Behind the 2 mm control panel of a coater, a carrier moves a limit switch 348 mm along a slot of 362 x 8 mm and is clamped by a hand knob from the front, without turning along with it. From the knob's axis and the panel's back, with x to the right and y up, the switch sits on M2 screws at x -0.75 and 8.75, y -12, 12 mm deep, and the end bracket of its cable chain lies under y -16 from x -26 to -5, with an M3 screw at x -9, 8 mm deep. The knob's M5 stud reaches 11 mm deep and has a 3.6 mm groove from 5.5 to 8.5 mm, by which the carrier must keep it from being screwed right out. The loads are those of a hand; 150 a year.

Threads from three sides and a fitted tongue call for a solid block, so the carrier is milled from 6061 and anodised black.

The tongue is 14 mm long and 7.7 mm wide. It has 0.3 mm of play in the slot, keeps the carrier from turning with the knob, and gives 362 - 14 = 348 mm of travel. At 1.8 mm high it stays 0.2 mm below the panel's front, so the knob presses on the panel and not on the tongue.

The body is 12 mm thick. That puts the switch at its depth and covers the end of the stud by 1 mm.

A 2 mm hole, bored 12 mm down from the top edge and 2.9 mm beside the stud's axis, takes a pressed pin. The pin stands in the stud's groove and stops the knob after about one turn.

A tail, 20 mm long and 6 mm high, backs the chain's bracket. It is 8 mm thick and centred on the chain's line, with a 6 mm radius where it joins the body.

CAD program (build123d, mm):

```python
"""Stroke slider, drawn lying on its back: z = 0 is the panel's back, UP (+z) points to the panel's front, and BACK (+y) is up in the coater."""

from build123d import *

UP = (0, 0, 1)
DOWN = (0, 0, -1)
RIGHT = (1, 0, 0)
FRONT = (0, -1, 0)
BACK = (0, 1, 0)
ABOVE = (Align.CENTER, Align.CENTER, Align.MIN)
PITCH = {2: 0.4, 3: 0.5, 4: 0.7, 5: 0.8, 6: 1}
THREAD_L = {2: 6.5, 3: 7, 4: 8, 5: 11, 6: 12}
PIN_TIGHT = 0.02
PANEL_T = 2
STROKE_SLOT_W = 8
KEEPER = (2, 12)
KEEPER_AT = (2.9, -8.7)
SLIDER_X, SLIDER_Y, SLIDER_T, TONGUE_L, TONGUE_H = (-10, 14), (-16, 8), 12, 14, 1.8
SLIDER_TAIL_L, SLIDER_TAIL_H, SLIDER_TAIL_T, SLIDER_TAIL_R = 20, 6, 8, 6  # the chain's end bracket is screwed under this tail
CHAIN_END_X = -18
CHAIN_HEAD_SCREW_X = 9
CHAIN_THREAD = (CHAIN_END_X + CHAIN_HEAD_SCREW_X, SLIDER_Y[0], SLIDER_TAIL_T / 2 - SLIDER_T)
STROKE_SWITCH_AT = (4, -12)
SWITCH_HOLES = (-4.75, 4.75)


def facing(at, way):
    """A place whose z points along way; on an upright face its y points up."""
    return Plane(at, RIGHT if way in (UP, DOWN) else Vector(UP).cross(Vector(way)), way).location


def block(x, y, z, mode=Mode.ADD):
    """A box; each size is a width about zero, or a pair of ends."""
    spans = [span if isinstance(span, tuple) else (-span / 2, span / 2) for span in (x, y, z)]
    with Locations(tuple((low + high) / 2 for low, high in spans)):
        Box(*(high - low for low, high in spans), mode=mode)


def drill(places, way, d, depth):
    with Locations(*[facing(at, way) for at in places]):
        Cylinder(d / 2, depth, align=ABOVE, mode=Mode.SUBTRACT)


def tap(places, way, m, depth=None):
    """Blind threads, the core drilled three pitches deeper."""
    depth = depth or THREAD_L[m]
    drill(places, way, m - PITCH[m], depth + 3 * PITCH[m])
    drill(places, way, m, depth)


def corners_at(sketch, *places):
    return [sketch.vertices().sort_by_distance(Vector(at))[0] for at in places]


(left, right), (low, high) = SLIDER_X, SLIDER_Y
tip, neck = left - SLIDER_TAIL_L, low + SLIDER_TAIL_H
with BuildPart() as slider:
    with BuildSketch() as outline:
        Polygon((tip, low), (right, low), (right, high), (left, high), (left, neck), (tip, neck), align=None)
        fillet(corners_at(outline, (left, neck)), SLIDER_TAIL_R)
    extrude(amount=SLIDER_T, dir=DOWN)
    block((tip, left), SLIDER_Y, (SLIDER_TAIL_T - SLIDER_T, 0), Mode.SUBTRACT)
    with BuildSketch():
        SlotOverall(TONGUE_L, STROKE_SLOT_W - 0.3)
    extrude(amount=TONGUE_H)
    drill([(0, 0, TONGUE_H)], DOWN, 5, SLIDER_T + TONGUE_H)  # M5
    drill([(KEEPER_AT[0], high, KEEPER_AT[1] + PANEL_T)], FRONT, KEEPER[0] - PIN_TIGHT, KEEPER[1])
    tap([(STROKE_SWITCH_AT[0] + x, STROKE_SWITCH_AT[1], -SLIDER_T) for x in SWITCH_HOLES], UP, 2)
    tap([CHAIN_THREAD], BACK, 3)

result = slider.part
```
